Top, back and underside of a microplate freezer rack, in mm: x from the open front, y from mid-length, z from the underside.
- Six walls, 298.5 high but 293.5 over their last 2 mm, reach x = 139.4: ends with outer faces at y = ±233, and four 0.5 thick dividers centred at ±46.5 and ±139.5, with 8 high tabs at z = 30 and 270. All six have 12 wide flanges at top and foot, turned inward at the ends and towards −y on the dividers; the ends have one at the rear too, also turned inward. All these flanges are spot-welded to this part.
- 3 mm holes in the walls, pinned for welding: floor x = 45, y = ±225.5 and each divider's y − 7.25; rear y = ±225.5, z = 30, 270.
- Five 1 mm shelves, centred at y = 0, ±93 and ±186, top at z = 150, have 8 wide tabs 29 either side of centre. Their rear flanges reach z = 138.
- At each shelf's centre, x = 4.5, a 4 mm rod hangs from the top; its second leg is 20 towards +y.
- Fingers push plates from behind.
- A 200 N pull along y enters through a shelf.
- At most 1.1 kg; −80 to 121 °C, wet; 1,000 a year.

One channel gives three faces with two bends and no corner seams. I laser cut it from 0.6 mm 304 stainless, which stands frost, washing and the autoclave, and fold top and bottom on the press brake with an inside radius of one thickness. It is 298.8 mm high inside, so the walls slide in with 0.3 mm to spare.

Ten windows of 48 × 132 mm let a finger reach the plates. They also bring the mass to 0.98 kg; without them it would be 1.28 kg. The lower five stop 2 mm below the shelf flanges and leave an 18 mm band at shelf height. If that band takes the whole pull, it sees 200 / (18 × 0.6) = 19 MPa.

The slots are 0.2 mm wider than the tabs are thick. The rod holes are 5 mm, with 2 mm of sheet left to the front edge. Small holes in floor and rear wall take the welding pins.

As the laser leaves them, the cut edges can cut a finger in a window. I have all of them brushed round on both faces, to a radius of about 0.2 mm, before the sheet is folded. The program draws them square.

CAD program (build123d, mm):

```python
"""Shell. Top, rear wall and bottom in one channel."""

from build123d import *

LENGTH, DEPTH, HEIGHT = 466, 140, 300  # for freezer shelves with 316 or more between them
COLUMNS, PITCH = 5, 93
T, T_DIVIDER = 0.6, 0.5  # shell and dividers; a square bend's inside radius is one thickness
T_SHELF = 1
CORNER = 1
SHELL_LENGTH, INSIDE = LENGTH - 1, DEPTH - T
WINDOW_W, WINDOW_H, WINDOW_R, SILL = 48, 132, 8, 4  # one behind each bay, down to its lowest plate
SPOT_D, SPOT_DENT = 3.5, 0.05  # the mark that a spot weld's electrode leaves at assembly; nothing is cut here
SPOT_EDGE, SPOT_IN = 8, 7.5  # from the front and rear edges, and from a flange's back: room for a 13 mm electrode, or 10 beside the end walls' folded front edges
SLOT_LENGTH = 9
SLOT_PLAY = 0.2
WALL_TABS, SHELF_TABS = (-120, 120), (-29, 29)  # from the piece's middle
PIN_D, PIN_X = 3, 45
SHELF_Z = HEIGHT / 2
ROD_HOLE = 5
ROD_X = 4.5
HOOK_SPAN = 20
COLUMN_Y = [(i - (COLUMNS - 1) / 2) * PITCH for i in range(COLUMNS)]  # from the near end
DIVIDER_Y = [y + (PITCH + T_DIVIDER) / 2 for y in COLUMN_Y[:-1]]
ROD_HOLES = [(ROD_X, y + dy) for y in COLUMN_Y for dy in (0, HOOK_SPAN)]
SPOT_Y = [SPOT_IN - LENGTH / 2, *[y - SPOT_IN for y in (*DIVIDER_Y, LENGTH / 2)]]
SPOTS = [(x, y) for y in SPOT_Y for x in (SPOT_EDGE, DEPTH / 2, DEPTH - SPOT_EDGE)]
FLOOR_PINS = [(PIN_X, y) for y in SPOT_Y]
WINDOWS = [(y, floor + SILL + WINDOW_H / 2) for y in COLUMN_Y for floor in (0, SHELF_Z)]
DIVIDER_SLOTS = [(y - T_DIVIDER / 2, HEIGHT / 2 + z) for y in DIVIDER_Y for z in WALL_TABS]
SHELF_SLOTS = [(y + dy, SHELF_Z - T_SHELF / 2) for y in COLUMN_Y for dy in SHELF_TABS]
REAR_PINS = [(y, HEIGHT / 2 + z) for y in (SPOT_Y[0], SPOT_Y[-1]) for z in WALL_TABS]


def folded(t, *corners):
    """Section of sheet t thick, bent at the corners of its middle line."""
    with BuildSketch() as section:
        with BuildLine():
            FilletPolyline(*corners, radius=1.5 * t)
        trace(line_width=t)
    return section.sketch


# Cut edges are drawn square; all are brushed round, to a radius of about 0.2, before folding
with BuildPart() as shell:
    with BuildSketch(Plane.XZ):
        rear, top = DEPTH - T / 2, HEIGHT - T / 2
        add(folded(T, (0, top), (rear, top), (rear, T / 2), (0, T / 2)))
    extrude(amount=SHELL_LENGTH / 2, both=True)
    fillet(shell.edges().filter_by(Axis.Z).group_by(Axis.X)[0], CORNER)
    with BuildSketch(Plane.XY.offset(HEIGHT - T)), Locations(ROD_HOLES):
        Circle(ROD_HOLE / 2)
    with BuildSketch(), Locations(FLOOR_PINS):
        Circle(PIN_D / 2)
    with BuildSketch(Plane.YZ.offset(INSIDE)):
        with Locations(WINDOWS):
            RectangleRounded(WINDOW_W, WINDOW_H, WINDOW_R)
        with Locations(DIVIDER_SLOTS):
            Rectangle(T_DIVIDER + SLOT_PLAY, SLOT_LENGTH)
        with Locations(SHELF_SLOTS):
            Rectangle(SLOT_LENGTH, T_SHELF + SLOT_PLAY)
        with Locations(REAR_PINS):
            Circle(PIN_D / 2)
    extrude(amount=T, mode=Mode.SUBTRACT)
    with BuildSketch(Plane.XY, Plane.XY.offset(HEIGHT - SPOT_DENT)), Locations(SPOTS):
        Circle(SPOT_D / 2)
    extrude(amount=SPOT_DENT, mode=Mode.SUBTRACT)

result = shell.part
```
